Two jaw levers of an underwater gripper need pivots at the end of the hand. This part carries them. Heights are from the nose's end face, toward the tips.

- Nose: 34.5 mm across, with four M2 threads at x = ±5, y = ±11.3 mm. In its centre is a 14 mm recess, where a plastic rod bush ends 0.9 mm below the face and must not work out. Four flutes in the nose's rim take the hook spanner that screws it into the hand: 3.5 mm in radius, about points 20.2 mm from the axis, at 35, 145, 215 and 325 degrees from x.
- A 10 mm rod slides through the middle.
- Pivots: 4 mm pins along y, at x = ±13 mm, 11.1 mm from the face. The levers are 9 mm thick there.
- The levers' arms have thicker pads, which sweep round each pivot at a radius of 5.3 mm. The jaws' roots, 12 mm thick, sweep round it at 5 mm.
- Each lever presses its pin toward the nose with up to 1,010 N, most of it at one end of the pin, and pushes that end sideways with up to 330 N. If something blocks the jaws while they open, each lever pulls its pin away from the nose with up to 860 N.
- Sea water and grit; 38 mm across at most. 200 a year.

Gripping pushes the pivots toward the nose, so the screws don't carry that force. Blocked jaws pull the other way, with 2 x 860 / 4 = 430 N on each of four M2. A stainless screw of class 70 bears 2.07 x 450 = 930 N. But the pins lie 13 mm from the middle and the screws only 5, so the disc pries: if it bent freely about its middle, each screw would carry 430 x 13 / 5 = 1,120 N. That is too much for class 70, so the screws must be of class 80, which bears 2.07 x 600 = 1,240 N. Four such M2 in sunk seats hold the yoke on if they share the load. Each lever pulls mostly at one end of its pin, though, and the two ends lie at opposite corners of the disc, so two screws bear more than the others. How far the disc evens that out is still to be tried: pull a first yoke with 860 N on each pin, at those ends, before the series.

It starts as a turned 35 mm blank of 6061-T6. Milling from below leaves a disc 4.1 mm thick with two pairs of lugs, which are then rounded and reamed in line from the side, so that each pin runs true through both.

The gap between lugs is 9.2 mm, 0.1 clear on each side of a lever. The lugs are 2.9 mm thick and rounded at 4.4 mm, which clears the sweeping pads by 0.9 and the jaws' roots by 0.6. The blank's 35 mm outside cuts their outer flanks, so they are 7.2 to 8.3 mm wide, with 0.8 mm beside the pin at the thinnest. About 900 N on one lug bears with 900 / (4 x 2.9) = 78 MPa. The 330 N sideways acts 7 mm from the disc and bends that lug, whose cut section has a modulus of 26 mm³, with 330 x 7 / 26 = 89 MPa. The 900 N go through the same root, 22.6 mm² in area, 0.5 mm outside its centre, and add 900 / 22.6 + 900 x 0.5 / 26 = 57 MPa. The sum of 146 MPa is just over half of the alloy's yield strength. Blocked jaws pull on the lug's eye instead. Even with all 860 N on one lug, its thin side takes some 470 N on 4.05 mm², which is 116 MPa.

A spigot of 13.96 mm, 0.8 mm high, centres the yoke in the nose and backs the rod bush. The 10.6 mm bore stays clear of the rod. Four shallow flutes in the rim, in line with the nose's, take a hook spanner.

CAD program (CadQuery, mm):

```python
"""Yoke. z = 0 lies in the nose's end face and z points into the nose, so the lugs reach down to z = -15.5.
Depths such as YOKE_TOP count from the arm's far end toward the tips."""

import math
import cadquery as cq

EDGE = 0.3
YOKE_D, YOKE_TOP, YOKE_FACE = 35, 316.2, 320.3
PIVOT_X = 13
PIVOT_DEPTH = 327.3
SLIP = 0.04
STAND_OFF = 0.1  # between faces that must not seat before their neighbours do
M2_CLEAR = 2.2
M2_SEAT = 4.1
ROD_D = 10
ROD_GROOVES = (308.1, 311)
ROD_GROOVE_W = 2
ROD_BUSH_D = 14
ROD_BUSH_L = 2.3
YOKE_SCREW = (5, 11.3)
YOKE_SINK = 2.1
FLUTE_ANGLES, FLUTE_D, FLUTE_DEEP = (35, 145, 215, 325), 7, 0.8
LUG_R, LUG_OUT, SIDE_PLAY = 4.4, 7.5, 0.1
PIN_D = 4
LEVER_T = 9


def polar(r, angle):
    return r * math.cos(math.radians(angle)), r * math.sin(math.radians(angle))


ROD_BUSH_TOP = ROD_GROOVES[1] + ROD_GROOVE_W
GRIP_FLUTES = [polar((YOKE_D + FLUTE_D) / 2 - FLUTE_DEEP, a) for a in FLUTE_ANGLES]  # for a hook spanner
YOKE_END, YOKE_PIVOT, LUG_IN = PIVOT_DEPTH + LUG_R, YOKE_TOP - PIVOT_DEPTH, LEVER_T / 2 + SIDE_PLAY
YOKE_SPIGOT = YOKE_TOP - ROD_BUSH_TOP - ROD_BUSH_L - STAND_OFF  # centres the yoke in the nose, and backs the rod bush
SPIGOT_R, SPIGOT_EDGE = (ROD_BUSH_D - SLIP) / 2, 0.15
BORE_R = (ROD_D + 0.6) / 2
BOTTOM = YOKE_TOP - YOKE_END - 0.3

turned = (
    cq.Workplane("XZ")
    .polyline([
        (BORE_R, YOKE_SPIGOT),
        (SPIGOT_R - SPIGOT_EDGE, YOKE_SPIGOT),
        (SPIGOT_R, YOKE_SPIGOT - SPIGOT_EDGE),
        (SPIGOT_R, 0),
        (YOKE_D / 2 - EDGE, 0),
        (YOKE_D / 2, -EDGE),
        (YOKE_D / 2, BOTTOM),
        (BORE_R, BOTTOM),
    ])
    .close()
    .revolve(360, (0, 0, 0), (0, 1, 0))
)

lugs = (
    cq.Workplane("XZ")
    .rarray(2 * PIVOT_X, 1, 2, 1)
    .slot2D(2 * (LUG_R - YOKE_PIVOT), 2 * LUG_R, 90)
    .extrude(LUG_OUT, both=True)
    .cut(cq.Workplane("XY").box(2 * YOKE_D, 2 * LUG_IN, 2 * YOKE_D))
)
disc = cq.Workplane("XY").circle(YOKE_D).extrude(YOKE_FACE - YOKE_TOP, both=True)
flutes = cq.Workplane("XY").pushPoints(GRIP_FLUTES).circle(FLUTE_D / 2).extrude(YOKE_D, both=True)
pins = (
    cq.Workplane("XZ")
    .pushPoints([(-PIVOT_X, YOKE_PIVOT), (PIVOT_X, YOKE_PIVOT)])
    .circle(PIN_D / 2)
    .extrude(YOKE_D, both=True)
)
seats = cq.Workplane(cq.Plane((0, 0, YOKE_TOP - YOKE_FACE), (1, 0, 0), (0, 0, -1)))

result = (
    lugs.union(disc)
    .cut(flutes)
    .intersect(turned)
    .cut(pins)
    .copyWorkplane(seats)
    .rarray(2 * YOKE_SCREW[0], 2 * YOKE_SCREW[1], 2, 2)
    .cboreHole(M2_CLEAR, M2_SEAT, YOKE_SINK)
)
```
